An optical encoder needs its glass disc shut off from dust, its circuit board carried, and its lamp held over the track: one part is to do all three. Heights are from the flat base it stands on; y is up, seen from above.
- Board: underside at 16; 66 across, cut straight at y = 27 and, on its three lower sides, 29 from the axis. Four M3 × 22 screws pass through board and part into the base, on radius 29 at 50°, 130°, 195° and 345°.
- Disc: 39 across, between 9.3 and 10.3, turning at 4000 rpm.
- Lamp: can 4.7 across, with a flange 5.4 across between 15.1 and 15.5, hanging from the board down to 11.0, its axis at (0, −17.5).
- Detector board: radius 26.3, below y = −13.1, between 6.8 and 7.8. A flat cable 15 wide leaves it toward −y at height 5.
- Cap walls leave 70 mm inside.
- 90 °C. 20,000 a year.

A drafted tube with an arm inside is a natural moulding. PBT-GF30 stays stiff at 90 °C, so the lamp keeps its place over the track.

The tube is 57 across with 1.5 walls, which leaves 0.6 round the detector board. It is 16 high, so its rim closes against the circuit board, though toward +y, where the board is cut off, they lap by only 0.1. Four 7 mm bosses run the full height, and the screws clamp board, plastic and base in one column without bending anything. The lower pair lies above the detector board's straight edge, clear of it. Outside the tube the bosses narrow all the way up. Inside it, that would catch the mould's lower core by 0.16, so their inner sides are drafted like the wall: from radius 3.5 at the foot out to 3.66 at height 12, and narrowing only above that.

The lamp's holder is 3 thick and reaches in from the wall, between heights 12 and 15. Its 4.8 hole guides the can with 0.05 all round, so the lamp is placed by the plastic and not by its thin leads. Its underside is 1.7 above the disc.

A notch, 19 wide at the foot and 7.5 high, lets the flat cable out toward −y. It is the one opening left to dust, and it lies inside the sealed cap.

The part in OpenSCAD (millimetres):

```openscad
// Dust ring. Shuts the disc in, carries the main board, and holds the light source over the track.

$fn = 192;
eps = 0.01;

CLEAR_3 = 3.4;
TRACK_R = 17.5;
RING_D = 57;
RING_WALL = 1.5;
RING_H = 16;
RING_BOSS_D = 7;
HOLDER_W = 8;
HOLDER_T = 3;
RING_NOTCH = [19, 7.5];
BOARD_SCREW_R = 29;
BOARD_SCREW_ANGLES = [50, 130, 195, 345];
LED_D = 4.7;

HOLDER_FROM = RING_H - 1 - HOLDER_T;

outer = RING_D / 2;
inner = RING_D / 2 - RING_WALL;
lean = tan(0.75);

module at_board_screws() {
    for (a = BOARD_SCREW_ANGLES)
        rotate([0, 0, a]) translate([BOARD_SCREW_R, 0, 0]) children();
}

// Lets the detector's flat cable out.
module ring_notch() {
    bottom = RING_NOTCH[0] / 2;
    top = bottom - RING_NOTCH[1] / tan(85);
    rotate([90, 0, 0])
        linear_extrude(height = RING_D)
            polygon([
                [-bottom, -eps], [bottom, -eps], [bottom, 0],
                [top, RING_NOTCH[1]], [-top, RING_NOTCH[1]], [-bottom, 0]
            ]);
}

module wall() {
    rotate_extrude()
        polygon([
            [inner, 0],
            [outer, 0],
            [outer - RING_H * lean, RING_H],
            [inner - (2 * HOLDER_FROM - RING_H) * lean, RING_H],
            [inner - HOLDER_FROM * lean, HOLDER_FROM]
        ]);
}

module boss() {
    cylinder(h = RING_H, r1 = RING_BOSS_D / 2, r2 = RING_BOSS_D / 2 - RING_H * lean);
}

// inside the tube a boss is drafted like the wall, to let the mould's lower core out
module inner_boss() {
    foot = RING_BOSS_D / 2;
    intersection() {
        rotate_extrude()
            polygon([
                [0, 0],
                [foot, 0],
                [foot + HOLDER_FROM * lean, HOLDER_FROM],
                [foot + (2 * HOLDER_FROM - RING_H) * lean, RING_H],
                [0, RING_H]
            ]);
        translate([-BOARD_SCREW_R, 0, -eps])  // ends within the wall
            cylinder(h = RING_H + 2 * eps, r = outer - RING_WALL / 2);
    }
}

module holder() {
    length = inner - TRACK_R + 0.3;
    translate([0, -TRACK_R, HOLDER_FROM])
        linear_extrude(height = HOLDER_T)
            difference() {
                union() {
                    circle(d = HOLDER_W);
                    translate([-HOLDER_W / 2, -length]) square([HOLDER_W, length]);
                }
                circle(r = LED_D / 2 + 0.05);
            }
}

module screw_hole() {
    r = CLEAR_3 / 2 + 0.1;
    translate([0, 0, -eps])
        cylinder(
            h = RING_H + 2 * eps,
            r1 = r + eps * tan(0.5),
            r2 = r - (RING_H + eps) * tan(0.5)
        );
}

difference() {
    union() {
        wall();
        at_board_screws() {
            boss();
            inner_boss();
        }
        holder();
    }
    at_board_screws() screw_hole();
    ring_notch();
}
```
